Inside a prosthetic knee, a small plastic bar with a magnet slides up and down to report the joint's angle. It needs a track, fixed to the frame. Origin: knee axis at the mid-plane, with x forward, y sideways, z up.

- Bar: 5.6 mm along x, 4 mm along y, centred on x = -2.4, y = 21.2. Its foot is at z = -48 with the knee straight, and it drops 8 mm.
- Below it a 4 mm spring needs 18 mm of length with the knee straight, and a seat.
- The frame offers a flat machined face at x = 0.6, with M2.5 holes at y = 27.1, z = -27 and -41.
- A sensor, 9 × 4.2 × 2 mm, sits behind the bar, centred at z = -39, no more than 1.5 mm from it.
- A cam above comes down to z = -20. A damper fills the space up to y = 16. Above the damper, the knee's head swings past as the knee bends: its lugs, with the rubber pads on them, come down to z = -38.4, and the caps on their pin reach y = 17.4.
- 6,000 a year.

The frame's machined face can serve as the fourth wall, so the guide is an open channel. That lets it be moulded without a long thin core, and the bar drops in from the front. Glass-filled PBT keeps its size when damp, which matters with only 0.2 mm of play round the bar.

Walls are 1.2 mm. The inner one ends at y = 17.8, clear of the damper by 1.8 mm, but of the head's passing pin cap by only 0.4 mm, so it can't grow inward. The top is open and stops at z = -21, 1 mm under the cam's lowest point. The floor at z = -66 seats the spring.

Both screws go through one 2 mm flange on the outer side, since the head and the damper leave no room for them inside.

A recess 0.3 mm deep in the rear wall locates the sensor. It leaves 0.9 mm of plastic, so bar and sensor are 1.1 mm apart, or 1.3 mm when the bar leans forward.

CAD program (build123d, mm):

```python
"""Slider guide."""

import math
from build123d import *

BOND = 0.1
BACK = (-1, 0, 0)
SLIDER_X = -2.4
SLIDER_Y = 21.2
SLIDER = (5.6, 4)
SLIDER_FOOT = -48
SLIDER_PLAY = 0.2
ANGLE_SENSOR_Z = -39
ANGLE_SENSOR = (4.2, 9, 2)
SLIDER_SPRING = {"wire": 0.35, "outer": 4, "active_coils": 15, "free_length": 26, "fitted_length": 18}
TRACK_TOP, TRACK_WALL, TRACK_FLANGE, TRACK_SCREWS = -21, 1.2, (2, 29.6, -23.5, -44.5), [(27.1, -27), (27.1, -41)]  # flange: thickness, outer y, from z, to z


def outline(corners):
    """A flat face through the corners, each rounded by its radius if it has one."""
    spots, runs = [Vector(*c[:2]) for c in corners], []
    for k, corner in enumerate(corners):
        here = spots[k]
        if len(corner) == 2:
            runs.append([here])
            continue
        back, on = (spots[k - 1] - here).normalized(), (spots[(k + 1) % len(spots)] - here).normalized()
        half = math.acos(back.dot(on)) / 2
        reach = corner[2] / math.tan(half)
        runs.append([here + back * reach, here + (back + on).normalized() * corner[2] * (1 / math.sin(half) - 1), here + on * reach])
    edges = []
    for run, following in zip(runs, runs[1:] + runs[:1]):
        if len(run) == 3:
            edges.append(Edge.make_three_point_arc(*run))
        if (following[0] - run[-1]).length > 1e-6:
            edges.append(Edge.make_line(run[-1], following[0]))
    face = Face(Wire(edges))
    return face if face.normal_at().Z > 0 else -face


def peg(at, along, d, length, draft=0):
    """A round bar from a point along a direction; with draft it narrows as it goes."""
    plane = Plane(at, z_dir=along)
    return Solid.make_cone(d / 2, d / 2 - length * math.tan(math.radians(draft)), length, plane) if draft else Solid.make_cylinder(d / 2, length, plane)


def cut(*tools):
    for tool in tools:
        add(tool, mode=Mode.SUBTRACT)


def hole(at, along, d, depth, lead=0):
    """Cuts a hole in the part being built, with a chamfer at its mouth."""
    cut(peg(at, along, d, depth))
    if lead:
        cut(peg(at, along, d + 2 * lead, lead, 45))


def slab(plane, width, height, radius, thick, draft=0):
    """A rounded rectangle about the plane's origin, drawn out along its z; with draft it narrows as it goes."""
    def rim(z):
        less = z * math.tan(math.radians(draft))
        corner = (radius - less,) if radius else ()
        return (plane.offset(z) * outline([(u * (width / 2 - less), v * (height / 2 - less), *corner) for u, v in ((1, 1), (-1, 1), (-1, -1), (1, -1))])).outer_wire()
    return Solid.make_loft([rim(0), rim(thick)], ruled=True) if draft else Solid.extrude(Face(rim(0)), plane.z_dir * thick)


def facing(x, y, z, way=1):
    """An upright plane that looks ahead (1) or back (-1), with its own x across."""
    return Plane((x, y, z), x_dir=(0, way, 0), z_dir=(way, 0, 0))


SLIDER_SEAT = SLIDER_FOOT - SLIDER_SPRING["fitted_length"]
TRACK_FACE, TRACK_HALF, TRACK_BOTTOM = SLIDER_X + SLIDER[0] / 2 + SLIDER_PLAY, SLIDER[1] / 2 + SLIDER_PLAY + TRACK_WALL, SLIDER_SEAT - TRACK_WALL
SLIDER_BACK = SLIDER_X - SLIDER[0] / 2
ANGLE_SENSOR_SEAT = facing(SLIDER_BACK - SLIDER_PLAY - TRACK_WALL + 0.3, SLIDER_Y, ANGLE_SENSOR_Z, -1)


def slider_channel():
    return slab(facing(TRACK_FACE, SLIDER_Y, (TRACK_TOP + 2 + SLIDER_SEAT) / 2, -1), SLIDER[1] + 2 * SLIDER_PLAY, TRACK_TOP + 2 - SLIDER_SEAT, 0, SLIDER[0] + 2 * SLIDER_PLAY, 0.55)


thick, edge, top, end = TRACK_FLANGE
with BuildPart() as guide:
    add(slab(facing(TRACK_FACE, SLIDER_Y, (TRACK_TOP + TRACK_BOTTOM) / 2, -1), 2 * TRACK_HALF, TRACK_TOP - TRACK_BOTTOM, 0, SLIDER[0] + 2 * SLIDER_PLAY + TRACK_WALL, 0.55))
    add(slab(facing(TRACK_FACE, (SLIDER_Y + edge) / 2, (top + end) / 2, -1), edge - SLIDER_Y, top - end, 1.5, thick, 0.55))
    cut(slider_channel(), slab(ANGLE_SENSOR_SEAT, ANGLE_SENSOR[0] + 2 * BOND, ANGLE_SENSOR[1] + 2 * BOND, 0.5, 1))
    for y, z in TRACK_SCREWS:
        hole((TRACK_FACE, y, z), BACK, 2.7, thick)

result = guide.part
```
